One circuit board joins battery, switch, controller and three servos in a small walking robot. Design its outline and hole pattern.

Datum: the upper of two M2 fixing screws, seen from behind. The other is 15 mm below. Both go into a block, 6 mm wide and 22 mm high, that lies against the board's front with its middle halfway between them.
- Controller, in front: two rows of five pins, 7.62 mm left and right of the screws' line, at 2.54 mm pitch. The lowest are 8.2 mm up.
- Three servo plugs, 7.8 mm wide, pushed on from below. Their angled headers have three pins at 2.54 mm, and a bar that ends 4 mm from the pins.
- Battery socket, plugged in from the right: two pins 2.5 mm apart, 9.2 mm behind its mouth.
- Slide switch, 12.7 × 6.9 mm, three tags at 4.7 mm.
- A capacitor with leads 2.5 mm apart, and two loose wires.
- A resettable fuse in the battery's plus line, and a 5 V converter for the controller.
- Header pins are 0.64 mm square.
- Current: up to 2.1 A. 50 a year.

The plugs and the controller set the size. The controller's upper pins are 18.4 mm above the datum, and the board ends 1.6 mm beyond them. At the bottom, the header pins are 3.5 mm from the edge, so the headers' bars end just past it and the plugs slide on freely. That makes 45 mm of height.

The three headers are 8.2 mm apart, which leaves 0.4 mm between plugs. They sit towards the right. The left one lies below the lower fixing screw: its pins are 6.5 mm under the screw's middle, which leaves 4 mm to the 4 mm head. The battery pins are 9.2 mm from the right edge, so the socket's mouth is flush with it. The switch lies between socket and headers. The board is 36 mm wide, which also takes in the controller's left row.

The board is etched 1.6 mm FR4 with 1.5 mm corners. Holes are 1 mm for the square pins, whose diagonal is 0.9 mm, 1.6 mm for the switch's tags and 2.2 mm for the fixing screws. The fuse and the converter get no holes, so both must be surface-mounted.

The part in CadQuery (millimetres):

```python
"""Junction board, seen from behind, with its front face on z = 0.

The origin is the board's middle. The brief's datum, the upper fixing screw, is at (-5.5, 2.5).
"""

import cadquery as cq

M2_HOLE = 2.2
PCB_T = 1.6
PITCH = 2.54  # pads, headers and plugs
NANO_ROW, NANO_PADS = 3 * PITCH, 15
BOARD_W, BOARD_H, BOARD_R = 36, 45, 1.5
Y_BOARD, Z_BOARD, Z_NANO = 5.5, 159.5, 188  # the middles of both boards in the robot
Z_BLOCK = 154.5
BLOCK_SCREWS = (-7.5, 7.5)  # from the block's middle
BOARD_SCREWS = [(-Y_BOARD, Z_BLOCK + along - Z_BOARD) for along in BLOCK_SCREWS]
PIN_HOLE = 1
STRIP_PADS = range(11, 16)  # the Nano's last five pads in each row are soldered to pin strips
HEADERS_X, HEADER_Y = (-2.5, 5.7, 13.9), -19  # right foot, hip, left foot
XH_PITCH = 2.5
XH_MOUTH = 9.2
XH_AT = (BOARD_W / 2 - XH_MOUTH, 15)
WIRE_PADS, WIRE_HOLE = {"D10": (-12.5, -3.5), "D11": (4.5, -7.5)}, 0.85
SWITCH_AT = (9.2, 0.5)
SWITCH_PITCH = 4.7
SWITCH_HOLE = 1.6
BUFFER_AT, BUFFER_PITCH, BUFFER_HOLE = (HEADERS_X[2], -10), 2.5, 0.8  # the large capacitor's plus lead


def nano_pad(row, number):
    """From the USB end, row 1 begins D12, D11, D10 and ends D2, GND, RST, RX, TX; row -1 ends A7, 5V, RST, GND, VIN."""
    return row * NANO_ROW, ((NANO_PADS + 1) / 2 - number) * PITCH


def switch_pins():
    return [(SWITCH_AT[0] + k * SWITCH_PITCH, SWITCH_AT[1]) for k in (-1, 0, 1)]


def strip_pins(row):
    """Where the Nano's last pads of that row lie on the junction board."""
    return [(x - Y_BOARD, y + Z_NANO - Z_BOARD) for x, y in (nano_pad(row, n) for n in STRIP_PADS)]


def socket_pins():
    """Plus, then minus."""
    return [(XH_AT[0], XH_AT[1] + k * XH_PITCH / 2) for k in (-1, 1)]


def header_pins():
    return [(x + k * PITCH, HEADER_Y) for x in HEADERS_X for k in (-1, 0, 1)]


board = (
    cq.Workplane("XY")
    .box(BOARD_W, BOARD_H, PCB_T, centered=(True, True, False))
    .edges("|Z")
    .fillet(BOARD_R)
    .faces(">Z")
    .workplane(origin=(0, 0, PCB_T))
    .pushPoints(BOARD_SCREWS)
    .hole(M2_HOLE)
    .pushPoints(header_pins() + strip_pins(-1) + strip_pins(1) + socket_pins())
    .hole(PIN_HOLE)
    .pushPoints(list(WIRE_PADS.values()))
    .hole(WIRE_HOLE)
    .pushPoints([BUFFER_AT, (BUFFER_AT[0] - BUFFER_PITCH, BUFFER_AT[1])])
    .hole(BUFFER_HOLE)
    .pushPoints(switch_pins())
    .hole(SWITCH_HOLE)
)

result = board
```
